- This plate divides the motor space from the gears in a micro servo and fixes three axes.
- Datum: middle of its seat on the metal case, z up.
- Case: a step 21.2 × 6.2 mm, 1.0 mm deep, round a bore 19.3 mm long.
- Cover: rim at z = 1.1, 22.4 × 11.9 mm outside, end walls 20.4 mm apart inside, 6.2 mm free between its corner bosses.
- x = 5.5: motor nose, 4 mm diameter, 0.7 high.
- x = -5.5: potentiometer bush, 3 mm diameter, 1.1 high; 1 mm peg at y = 3.5. A gear runs above, underside at z = 2.5.
- x = 0: 1.2 mm steel pin, lower end at z = -1.3 to -1.5; a 9.3 mm gear runs on it, underside at z = 1.3. Below the deck, 3.0 mm is free between motor and potentiometer.
- Four 1.2 mm screws pass at x = ±9.75, y = ±4.55.
- Side loads: pin 25 N, bush 40 N. Centres within 5.48 to 5.56 mm.
- -10 to 50 °C; 50,000 yearly.

Three axle seats, lips on both faces and a deep pin boss in one small plate suit injection moulding. PC keeps its strength at 50 °C: the lead-ins leave 0.8 mm of the bush's height in contact, which bears 40/(3 × 0.8) = 17 MPa.

Moulding alone would not hold the centres, so the three seats are cored small and reamed in one jig. They grip their axles by 0.008 mm at the pin and 0.02 mm at the bush and nose, which removes play there.

The pin needs more depth than the 1.1 mm plate. Its boss is 2.8 mm across, to pass between motor and potentiometer, and gives a socket 2.7 mm deep. The boss's top carries the gear at z = 1.3. A half ring rises to z = 2.5 under the other gear; its open side leaves room for the large wheel.

The peg's slot is long toward the bush and has 0.02 mm a side across, so it fixes the angle without fighting the bush. Lips 0.8 mm high locate the case and the cover.

The model, in OpenSCAD:

```openscad
// Gear deck. Origin: the middle of the face that seats on the middle case. stock: left on the diameter of the three seats, for the reamer.

$fn = 96;

LENGTH = 22.4;
WIDTH = 12.5;
CAP_H = 3.0;
CASE_H = 11.5;
DECK_T = 1.1;
DECK_Z = CAP_H + CASE_H;
COVER_Z = DECK_Z + DECK_T;
COVER_W = 11.9;
WALL = 1.0;
CORNER_R = 0.35;
PLAY = 0.05;
LEAD_IN = 0.2;
REGISTER = 0.02;  // a side: the cover on the deck's lips, the potentiometer's peg in its slot
PIN_GRIP = 0.008;
BUSH_GRIP = 0.02;
CENTRES = 5.5;
OUTPUT_X = -CENTRES;
MOTOR_X = CENTRES;
SCREW_X = 9.75;
SCREW_Y = 4.55;
SCREW_CLEAR = 1.35;
SCREW_BOSS_R = 1.45;
CORNERS = [for (s = [[1, 1], [-1, 1], [-1, -1], [1, -1]]) [s[0] * SCREW_X, s[1] * SCREW_Y]];
FIRST_Z = 15.8;
SECOND_Z = 17.0;
PIN_D = 1.2;
PIN_Z = 13.1;
COVER_R = 0.25;
MOTOR_FLATS = 8;
MOTOR_NOSE_D = 4;
POT_BUSH_D = 3;
POT_PEG_Y = 3.5;
POT_PEG_D = 1.0;
PEG_SLOT_L = 1.5;
MOTOR_GAP = 0.15;  // outlasts the extrusion's scatter, and is filled with heat-conducting adhesive
BORE_X = MOTOR_X + MOTOR_FLATS / 2 + MOTOR_GAP;
STEP_L = 21.2;
STEP_W = 6.2;
STEP_R = 1.1;
LIP_T = 1.0;
LIP_H = 0.8;
PIN_BOSS_D = 2.8;
SEAT_D = 5.0;

stock = 0.0;
eps = 0.01;

module rounded_rectangle(l, w, r) {
    offset(r = r) square([l - 2 * r, w - 2 * r], center = true);
}

// A rounded block on z = 0, chamfered at its top and sunk by eps at its foot
module lip(l, w, r) {
    hull() {
        translate([0, 0, -eps])
            linear_extrude(LIP_H - LEAD_IN + eps) rounded_rectangle(l, w, r);
        linear_extrude(LIP_H)
            rounded_rectangle(l - 2 * LEAD_IN, w - 2 * LEAD_IN, r - LEAD_IN);
    }
}

// The space between the lower lips, flared by their chamfers
module lip_gap() {
    flare = BORE_X + LEAD_IN + eps;
    rotate([90, 0, 0])
        linear_extrude(WIDTH, center = true)
            polygon([
                [-BORE_X, -2 * eps], [BORE_X, -2 * eps], [BORE_X, LIP_H - LEAD_IN],
                [flare, LIP_H + eps], [-flare, LIP_H + eps], [-BORE_X, LIP_H - LEAD_IN]
            ]);
}

// Half a disc, on the side of -X
module half_disc(radius) {
    intersection() {
        circle(radius);
        translate([-2 * radius, -2 * radius]) square([2 * radius, 4 * radius]);
    }
}

// A hole that goes upward from z = 0, countersunk at its mouth
module countersunk_hole(radius, sink_radius, depth, angle) {
    slope = tan(angle / 2);
    translate([0, 0, -eps]) {
        cylinder(r = radius, h = depth + eps);
        cylinder(r1 = sink_radius + eps * slope, r2 = radius,
                 h = (sink_radius - radius) / slope + eps);
    }
}

difference() {
    union() {
        linear_extrude(DECK_T) rounded_rectangle(LENGTH, COVER_W, COVER_R);

        // Lips that set it in the middle case and set the cover on it
        mirror([0, 0, 1])
            difference() {
                lip(STEP_L - 2 * PLAY, STEP_W - 2 * PLAY, STEP_R - PLAY);
                lip_gap();
            }
        for (side = [-1, 1])
            translate([side * (LENGTH - 2 * (WALL + REGISTER) - LIP_T) / 2, 0, DECK_T])
                lip(LIP_T, 2 * (SCREW_Y - SCREW_BOSS_R - REGISTER), CORNER_R);

        // Boss of the gear pin, and the half ring that the second gear rests on
        translate([0, 0, PIN_Z - WALL - DECK_Z])
            cylinder(d = PIN_BOSS_D, h = FIRST_Z - PIN_Z + WALL);
        translate([OUTPUT_X, 0, DECK_T - eps])
            linear_extrude(SECOND_Z - COVER_Z + eps) half_disc(SEAT_D / 2);
    }

    // Hole of the gear pin
    translate([0, 0, FIRST_Z - DECK_Z])
        mirror([0, 0, 1])
            countersunk_hole((PIN_D - PIN_GRIP - stock) / 2, (PIN_D + LEAD_IN) / 2, FIRST_Z - PIN_Z, 40);

    // Seats of the potentiometer's bush and the motor's nose, slot for the potentiometer's peg, screw holes
    for (seat = [[OUTPUT_X, POT_BUSH_D], [MOTOR_X, MOTOR_NOSE_D]])
        translate([seat[0], 0, 0])
            countersunk_hole((seat[1] - BUSH_GRIP - stock) / 2, seat[1] / 2 + LEAD_IN,
                             SECOND_Z - DECK_Z + eps, 90);
    translate([OUTPUT_X, POT_PEG_Y, -eps])
        linear_extrude(DECK_T + 2 * eps)
            hull()
                for (side = [-1, 1])
                    translate([0, side * (PEG_SLOT_L - POT_PEG_D - 2 * REGISTER) / 2])
                        circle(d = POT_PEG_D + 2 * REGISTER);
    for (corner = CORNERS)
        translate([corner[0], corner[1], -eps])
            cylinder(d = SCREW_CLEAR, h = DECK_T + 2 * eps);
}
```
